An angle sensor reads a printed disc through a 0.4 mm air gap, and this part carries the disc on its shaft. Datum: the shaft's end face. The shaft is 25 mm across with a 10 mm bore and three M2.5 holes, 6 deep, on an 18 mm circle. A lock nut 38 mm across ends 0.5 mm below the datum. The disc is 72 mm outside, 26 inside and 1 thick, is glued down, and must show its face 4 mm above the datum, running true. Its copper shouldn't lie close on metal. The fixed board starts at 4.4 mm and has a 26 mm hole; it lies in a holder with an 81.2 mm bore, whose spokes start at 6 mm. On the centre line a soft sleeve, 8 mm across, from 0.5 to 4.5 mm up, must be gripped so that it turns a slip ring; a 1.8 mm lead leaves it through the shaft's bore, and its plug, up to 11.3 x 5.5 x 4 mm, is drawn through endwise. Loads are negligible. 5,000 a year, two per instrument.

What counts is that the disc runs flat and central, so this is a turned part, in stainless steel 303, which stays flat and doesn't rust. A spigot of 9.97 mm, 3 mm long, centres it in the shaft's bore. The plate is 3 mm thick, which puts the face of the 1 mm disc at the 4 mm asked for. It is 80 mm across, 0.6 a side inside the holder. A rim round a 72.2 mm recess centres the disc to 0.1 mm a side, and stops 0.4 below its face, so it can't touch the fixed board first. Between 31 and 70 mm diameter the plate is relieved by 1 mm, to leave air under most of the copper; the disc is glued to the lands on either side. The 7.8 mm bore squeezes the 8 mm sleeve and drives it by friction. It also passes the lead's plug, which is 6.8 mm from corner to corner seen from its end. Six 2.9 mm holes lie on the screw circle. The screws' heads, 2.5 mm high, end at 5.5 mm, inside the fixed board's hole and 0.5 below the holder's spokes.

The part in OpenSCAD (millimetres):

```openscad
/* Sensor rotor. */

$fn = 240;
eps = 0.01;

FIT = 0.03;
CLEAR = 2.9;  // M2.5

SHAFT_BORE = 10;
ROTOR_D = 80;
ROTOR_T = 3;
ROTOR_RIM = 3.6;
DISC_D = 72;
ROTOR_RELIEF = [31, 70, 1];  // air under the disc's copper
ROTOR_SPOTS_D = 18;
SLIP_SLEEVE_D = 8;

ROTOR_BORE = SLIP_SLEEVE_D - 0.2;  // grips the rubber sleeve that drives the slip ring, and passes its lead's plug

// Corners [r, z, chamfer]
ROTOR = [
    [ROTOR_BORE / 2, -3, 0.3],
    [(SHAFT_BORE - FIT) / 2, -3, 0.4],
    [(SHAFT_BORE - FIT) / 2, 0, 0],
    [ROTOR_D / 2, 0, 0.4],
    [ROTOR_D / 2, ROTOR_RIM, 0.3],
    [DISC_D / 2 + 0.1, ROTOR_RIM, 0],
    [DISC_D / 2 + 0.1, ROTOR_T, 0],
    [ROTOR_BORE / 2, ROTOR_T, 0.3]
];

function corner(profile, k) =
    let (p = profile[k % len(profile)]) [p[0], p[1]];

function toward(a, b) = (b - a) / norm(b - a);

// Corners [r, z, chamfer] as plain points.
function chamfered(profile) = [
    for (k = [0 : len(profile) - 1])
        let (
            at = corner(profile, k),
            before = corner(profile, k + len(profile) - 1),
            after = corner(profile, k + 1),
            size = profile[k][2]
        )
        each size > 0
            ? [at + toward(at, before) * size, at + toward(at, after) * size]
            : [at]
];

// A half section revolved about Z.
module turned(profile) {
    rotate_extrude()
        polygon(chamfered(profile));
}

module relief() {
    translate([0, 0, ROTOR_T - ROTOR_RELIEF[2]])
        rotate_extrude()
            translate([ROTOR_RELIEF[0] / 2, 0])
                square([(ROTOR_RELIEF[1] - ROTOR_RELIEF[0]) / 2, ROTOR_RELIEF[2] + eps]);
}

module rotor_holes() {
    for (k = [0 : 5])
        rotate([0, 0, 60 * k])
            translate([ROTOR_SPOTS_D / 2, 0, -eps])
                cylinder(d = CLEAR, h = ROTOR_T + 2 * eps);
}

difference() {
    turned(ROTOR);
    relief();
    rotor_holes();
}
```
